Two roller housings of a wire straightener, 26 kg each, must stand exactly 90° apart round one wire. This bar carries them. Dimensions are in mm from the wire line; x from the bar's middle.

- Upper housing: underside 54.75 below the wire, rear side 98.425 behind it, centred at x -169.86. Its 1/2-13 threads are 74.5 behind the wire, 146.05 to each side of its centre.
- Front housing: the same, turned 90°: underside 54.75 behind the wire, lower side 98.425 below, centred at x +169.86.
- Either housing may be moved to the other half.
- The bar rests on an adaptor in one of two ways, and one design must suit both. Either a face 102.375 below the wire, with 1/2-13 screws rising 37.5 at x 152.4 and 292.1, 78.56 behind; or a face 102.375 behind, with 1/2-13 threads at x -152.4 and -292.1, 78.56 below.
- Ends within 338 of the middle.
- Pull along the wire: 2 kN.
- Quantity: 80 a year.

The faces at 54.75 and 102.375 mm leave a section 47.6 mm square. C45 bar, milled and blackened, suits 80 a year. The two back faces are cut first, then each seat while the bar stands on the opposite back face, which keeps the seats square.

A lip 2.5 mm high and about 4 mm wide runs along each seat. The housing's side is pushed against it, which sets the wire line without dowels. Seat and lip are cut together.

Eight countersunk holes let either seat take a housing on either half. Pairs of them cross inside the bar, but only one of each pair holds a screw at a time. The heads sit flush because the adaptor can cover some of them.

For the adaptor, one half has two 1/2-13 threads right through. The other half has two clearance holes, counterbored 13 mm deep from the front seat. The bar is 673 mm long.

The part in CadQuery (millimetres):

```python
"""Connector bar. Origin: on the wire line, over the bar's middle; the seats face +z and -y."""

import cadquery as cq

IN = 25.4
UNC_1_2 = (IN / 2, IN / 13)
SINK_ANGLE = 82  # the seat of an ASME B18.3 countersunk head
ROLLER_W = 20.6
SHIM_T = 0.5
BANK_L, BANK_W, BANK_H = 13.25 * IN, 7.75 * IN, 44
PLAY = 0.05
POCKET_DEPTH = 19
FLOOR_Z = BANK_H - POCKET_DEPTH
FOOT_SPAN, FOOT_Y = 11.5 * IN, 74.5  # the screws from the bar
FOOT_XS = [-FOOT_SPAN / 2, FOOT_SPAN / 2]
PLATE_T = POCKET_DEPTH - PLAY
PLATE_TOP = FLOOR_Z + PLATE_T
WIRE_Z = PLATE_TOP + SHIM_T + ROLLER_W / 2
BAR_L, BAR_W, BAR_LIP = 2 * BANK_L, 1.875 * IN, 2.5
BANK_GAP = IN / 8
BANK_X = (BANK_L + BANK_GAP) / 2  # a bank's middle, from the bar's
BAR_BACK = WIRE_Z + BAR_W  # the bar's back faces, from the wire
BAR_HOLE_XS = [side * BANK_X + x for side in (-1, 1) for x in FOOT_XS]
BOLT_HOLE, BOLT_SINK, BOLT_BORE, BOLT_BORE_DEPTH = 13.5, 23.8, 21, 13  # for ASME B18.3 screws of 1/2 in
BOLT_END, BOLT_SPAN = 1.75 * IN, 5.5 * IN
BOLT_XS = [BAR_L / 2 - BOLT_END - BOLT_SPAN, BAR_L / 2 - BOLT_END]
BOLT_Y = WIRE_Z + BAR_W / 2

bar = (
    cq.Workplane("YZ")
    .polyline([
        (WIRE_Z - BAR_LIP, -BAR_BACK),
        (BAR_BACK, -BAR_BACK),
        (BAR_BACK, -WIRE_Z + BAR_LIP),
        (BANK_W / 2, -WIRE_Z + BAR_LIP),
        (BANK_W / 2, -WIRE_Z),
        (WIRE_Z, -WIRE_Z),
        (WIRE_Z, -BANK_W / 2),
        (WIRE_Z - BAR_LIP, -BANK_W / 2),
    ])
    .close()
    .extrude(BAR_L / 2, both=True)
)

# Housing screws: either seat takes a bank on either half
bar = (
    bar.copyWorkplane(cq.Workplane("YX", origin=(0, 0, -BAR_BACK)))
    .pushPoints([(FOOT_Y, x) for x in BAR_HOLE_XS])
    .cskHole(BOLT_HOLE, BOLT_SINK, SINK_ANGLE)
    .copyWorkplane(cq.Workplane("ZX", origin=(0, BAR_BACK, 0)))
    .pushPoints([(-FOOT_Y, x) for x in BAR_HOLE_XS])
    .cskHole(BOLT_HOLE, BOLT_SINK, SINK_ANGLE)
)

# Adaptor screws: counterbored clearance holes on the -x half, threads on the +x half
bar = (
    bar.copyWorkplane(cq.Workplane("XZ", origin=(0, WIRE_Z, 0)))
    .pushPoints([(-x, -BOLT_Y) for x in BOLT_XS])
    .cboreHole(BOLT_HOLE, BOLT_BORE, BOLT_BORE_DEPTH)
    .copyWorkplane(cq.Workplane("XY", origin=(0, 0, -WIRE_Z)))
    .pushPoints([(x, BOLT_Y) for x in BOLT_XS])
    .hole(UNC_1_2[0])
)

result = bar
```
